Under the thin skin of a chiller's keypad there must be a layer that supports the skin between the keys. Take the keypad's centre as origin, x to the right, y up the panel.

- Below: a flat key board, 135 × 62 mm with 7 mm corners. It carries four dome switches, 5.2 mm square and 0.8 mm high, at x −47, −17, 13 and 43, y −20. Each snaps at 2.5 N after 0.25 mm of travel.
- In the same layer: a display pane, 84 × 24 × 0.8 mm with 2 mm corners, centred at x 0, y 15.
- Above: the skin, 0.25 mm polycarbonate, bonded down.
- Around: a pocket at least 137 × 64 mm.

A key has to work with less than 5 N. Yearly quantity is 2,000.

Thickness matters most here. At 0.8 mm the spacer is level with domes and pane, so the skin lies flat. A thinner one would stretch the skin over the domes and preload them; a thicker one would leave a gap to close before the dome moves.

The holes over the switches are 16 mm wide, far larger than the 5.2 mm switches, because the skin has to bend inside them. Over 16 mm it takes about 1 N to push it down 0.25 mm: 0.7 N to bend it and 0.3 N to stretch it, as it goes down by its own thickness. The force goes with the inverse square of the width, so an 8 mm hole would need 4 N. With the dome's 2.5 N that is 6.5 N, too much.

The opening for the pane is 84.6 × 24.6 mm, 0.3 mm clear all round, and so places the pane. The outline follows the key board.

I cut it from PET sheet with a steel-rule die. The narrowest web, between a key hole and the lower edge, is 3 mm.

The part in build123d (millimetres):

```python
"""Key spacer. Holds the overlay level with the key domes, and frames the window"""

from build123d import *

T = 1.5
PAD_V = 46
WINDOW_V = 61
KEY_PITCH = 30
KEYS = [(-47 + KEY_PITCH * k, 26) for k in range(4)]
KEY_BOARD = (135, 62, 7)
KEY_ROOM = 16
KEY_H = 0.8
PANE_W, PANE_H, PANE_T = 84, 24, KEY_H  # window and spacer lie level with the domes
CUT = Mode.SUBTRACT


def holes(seats, d, depth=2 * T):
    with Locations(*seats):
        Hole(d / 2, depth)


def pad(w, h, r, thickness):
    with BuildPart() as part:
        with BuildSketch():
            RectangleRounded(w, h, r)
        extrude(amount=thickness)
    return part.part


with BuildPart() as part:
    add(pad(*KEY_BOARD, PANE_T))
    with Locations((0, WINDOW_V - PAD_V)):
        add(pad(PANE_W + 0.6, PANE_H + 0.6, 2, PANE_T), mode=CUT)
    holes([(u, v - PAD_V) for u, v in KEYS], KEY_ROOM)

result = part.part
```
